Each end of an energy meter has live clamp screws that must be hidden and sealed after wiring; 60,000 covers a year, V0. Datum: the hinge axis; "out" is toward the case end, "down" into the case.

- Hinge holes 2.1 diameter in two cheeks 68.7 apart. Each cheek has a groove 1 wide, 2.1 out, free for use.
- Side walls end level with the axis; case 72 wide, its end 21 out. Between the walls, free depth 5.8 from 8 out, 1.4 nearer the axis.
- Holes in both side walls: 2 diameter at 17 out, 4.6 down, for holding shut; 2 diameter at 11.5 out, 2.6 down, for a sealing wire. From the latter a groove 2.4 wide and 0.8 deep runs up the wall's outer face.
- Signal screws stay reachable at 1.9 out, 14.5 and 19.5 either side of centre.
- The nose wall stands 1.5 behind the axis.
- Opens 85° or more by finger, stays up unaided, and cannot drop off.

The hinge has to snap in, so the cover is moulded in PC V0 with its pins on springy arms. Slits 8 mm long free the arms, which are 1.2 mm thick. Pinching each by 1 mm strains it 1.5 × 1.2 × 1 / 8² = 2.8 %, acceptable for fitting once.

A 0.4 mm pad on each arm rests in the cheek's groove when shut. Lifting drives it out, and it presses on the cheek by about 0.25 mm; that friction holds the cover up, to be confirmed on samples.

The plate is 1.1 mm thick and lies on the side walls. A skirt 5.7 mm deep closes the end down to the housing's ledge, with four shallow ribs at each side for the finger. Two tongues carry 0.4 mm detents for the wall holes.

Curved troughs turn a sealing wire from the top toward the side holes, and notches in the plate's edges let it return. Four 3.8 mm holes reach the signal screws.

The part in FreeCAD (millimetres):

```python
"""Terminal cover. Built about its pivot, with the plate's underside on z = 0."""

import math

import FreeCAD as App
import Part
from FreeCAD import Vector

WIDTH = 72
LENGTH = 90
DRAFT = 0.5
PLAY = 0.2
CORNER_R = 0.5
EDGE_R = 0.4
SHOULDER_Z = 48.6
POLE_PITCH = 17
SIDES = (-1, 1)
POCKET_END = 32.4
SEAL_Y = 35.5
SEAL_GROOVE = (0.8, 2.4)
COVER_T, SKIRT_W, SKIRT_H, SKIRT_T = 1.1, 68.4, 5.7, 1.2
GRIP_X, GRIP_Z, GRIP_RIBS, GRIP_PITCH = 26.1, -2.8, 4, 1
GRIP_L, GRIP_W, GRIP_H = 10.8, 0.7, 0.25
TROUGH_R, TROUGH_X, TROUGH_Z, TROUGH_L, TROUGH_W = 9, 30.3, 3.6, 12, 3.6
PIVOT_Y = 24
PIVOT_D = 1.8
PIVOT_L = 1.1
ARM_L, ARM_W, ARM_RIB, SLIT = 8, 1.2, 13, 1.2
PAD_Y, PAD_D, PAD_H = -2.1, 1, 0.4
COVER_FRONT = PIVOT_Y - LENGTH / 2 + GRIP_H  # from the pivot
DETENT_Y = 41
DETENT_Z = 44
DETENT_H = 0.4
TONGUE = (1.1, 3)
PORTS, PORT_Y, PORT_PITCH = (-POLE_PITCH, POLE_PITCH), 25.9, 5.08  # centres of the two signal terminals, with two screws each
PORT_WIRES = [x + i * PORT_PITCH / 2 for x in PORTS for i in SIDES]
PORT_SCREW_D = 3.8

ORIGIN = Vector(0, 0, 0)
X_AXIS, Y_AXIS = Vector(1, 0, 0), Vector(0, 1, 0)


def drafted_block(length, width, height, top):
    """A block that hangs from the centre of its top and narrows downwards."""
    inset = height * math.tan(math.radians(DRAFT))
    x, y = length / 2, width / 2
    block = Part.makeWedge(
        -x + inset, -height, -y + inset, -y, -x,
        x - inset, 0, y - inset, y, x,
    )
    return block.rotated(ORIGIN, X_AXIS, 90).translated(top)


def trough(side, wall):
    """The curved channel of the sealing wire, grown by a wall."""
    channel = drafted_block(
        TROUGH_L, TROUGH_W + 2 * wall, TROUGH_R,
        Vector(side * (POCKET_END - TROUGH_L / 2 - PLAY / 2), PIVOT_Y - SEAL_Y, COVER_T),
    )
    curve = Part.makeCylinder(
        TROUGH_R - COVER_T + wall, LENGTH,
        Vector(side * TROUGH_X, -LENGTH / 2, TROUGH_Z), Y_AXIS,
    )
    return channel.common(curve)


cover = Part.makeBox(WIDTH, -COVER_FRONT - ARM_L, COVER_T, Vector(-WIDTH / 2, COVER_FRONT, 0))
cover = cover.fuse(
    Part.makeBox(SKIRT_W, COVER_T - COVER_FRONT, COVER_T, Vector(-SKIRT_W / 2, COVER_FRONT, 0))
).removeSplitter()
back = [
    e for e in cover.Edges
    if e.CenterOfMass.y > COVER_T - 0.01 and e.CenterOfMass.z > COVER_T - 0.01
]
cover = cover.makeFillet(COVER_T - 0.1, back)
corners = [
    e for e in cover.Edges
    if e.CenterOfMass.y < COVER_FRONT + 0.01 and abs(e.CenterOfMass.x) > WIDTH / 2 - 0.01
]
cover = cover.makeFillet(CORNER_R, corners)
rim = [
    e for e in cover.Edges
    if e.CenterOfMass.z > COVER_T - 0.01
    and (abs(e.CenterOfMass.x) > SKIRT_W / 2 + 1 or e.CenterOfMass.y < COVER_FRONT + 0.1)
]
cover = cover.makeFillet(EDGE_R, rim)

# ribbed arms with the pivot pins
x = SKIRT_W / 2 - ARM_W
outline = [
    Part.Arc(Vector(x, 0, -COVER_T), Vector(x, COVER_T, 0), Vector(x, 0, COVER_T)),
    Part.LineSegment(Vector(x, 0, COVER_T), Vector(x, -ARM_RIB, COVER_T)),
    Part.Arc(
        Vector(x, -ARM_RIB, COVER_T),
        Vector(x, -ARM_RIB - COVER_T, 0),
        Vector(x, -ARM_RIB, -COVER_T),
    ),
    Part.LineSegment(Vector(x, -ARM_RIB, -COVER_T), Vector(x, 0, -COVER_T)),
]
arm = Part.Face(Part.Wire([s.toShape() for s in outline])).extrude(Vector(ARM_W, 0, 0))
pin = Part.makeCylinder(PIVOT_D / 2, 2 * PIVOT_L, Vector(SKIRT_W / 2 - PIVOT_L, 0, 0), X_AXIS)
pin = pin.makeChamfer(0.2, [e for e in pin.Edges if e.CenterOfMass.x > SKIRT_W / 2 + PIVOT_L - 0.01])
# lifted, it stays: the arms press these pads on the cheeks
pad = Part.makeCone(
    PAD_D / 2, PAD_D / 2 - PAD_H * math.tan(math.radians(30)), PAD_H,
    Vector(SKIRT_W / 2, PAD_Y, 0), X_AXIS,
)
arm = arm.fuse(pin).fuse(pad).removeSplitter()
cover = cover.fuse(arm).fuse(arm.mirror(ORIGIN, X_AXIS)).removeSplitter()

# slits let the arms spring in, notches pass the sealing wire, and holes reach the signal screws
notches = [
    Part.makeBox(
        2 * SEAL_GROOVE[0], SEAL_GROOVE[1], COVER_T,
        Vector(i * WIDTH / 2 - SEAL_GROOVE[0], PIVOT_Y - SEAL_Y - SEAL_GROOVE[1] / 2, 0),
    )
    for i in SIDES
]
slits = [
    Part.makeBox(
        SLIT, 2 * ARM_L, COVER_T,
        Vector(i * (SKIRT_W - 2 * ARM_W - SLIT) / 2 - SLIT / 2, -ARM_L, 0),
    )
    for i in SIDES
]
holes = [
    Part.makeCylinder(PORT_SCREW_D / 2, COVER_T, Vector(-x, PIVOT_Y - PORT_Y, 0))
    for x in PORT_WIRES
]
for tool in notches + slits + holes:
    cover = cover.cut(tool)

# skirt, and the springy tongues that carry the detents
skirt = drafted_block(SKIRT_W, SKIRT_T, SKIRT_H, Vector(0, COVER_FRONT + SKIRT_T / 2, 0))
tongues = [
    drafted_block(
        TONGUE[0], TONGUE[1], SKIRT_H,
        Vector(i * (SKIRT_W - TONGUE[0]) / 2, PIVOT_Y - DETENT_Y, 0),
    )
    for i in SIDES
]
for part in [skirt] + tongues:
    cover = cover.fuse(part)
cover = cover.removeSplitter()

# detents
x, y, z = SKIRT_W / 2 - 0.1, PIVOT_Y - DETENT_Y - 0.6, DETENT_Z - SHOULDER_Z
detent = Part.Face(Part.makePolygon([
    Vector(x, y, z - 0.95),
    Vector(x + DETENT_H + 0.1, y, z),
    Vector(x, y, z + 0.95),
    Vector(x, y, z - 0.95),
])).extrude(Vector(0, 1.2, 0))
cover = cover.fuse(detent).fuse(detent.mirror(ORIGIN, X_AXIS))

# grips
height = GRIP_H + 0.05
base_r = GRIP_W / 2
tip_r = base_r - height * math.tan(math.radians(35))
end_x = (GRIP_L - GRIP_W) / 2
bar = Part.makeWedge(
    -end_x, -height, -tip_r, -base_r, -end_x,
    end_x, 0, tip_r, base_r, end_x,
)
end = Part.Face(Part.makePolygon([
    Vector(end_x, 0, 0),
    Vector(end_x, 0, base_r),
    Vector(end_x, -height, tip_r),
    Vector(end_x, -height, 0),
    Vector(end_x, 0, 0),
])).revolve(Vector(end_x, 0, 0), Y_AXIS, 180)
grip = bar.fuse(end).fuse(end.rotated(ORIGIN, Y_AXIS, 180)).removeSplitter()
for i in SIDES:
    for n in range(GRIP_RIBS):
        z = GRIP_Z + (n - (GRIP_RIBS - 1) / 2) * GRIP_PITCH
        cover = cover.fuse(grip.translated(Vector(i * GRIP_X, COVER_FRONT + 0.05, z)))

for i in SIDES:
    cover = cover.fuse(trough(i, COVER_T)).removeSplitter().cut(trough(i, 0))

result = cover.removeSplitter()
Part.show(result)
```
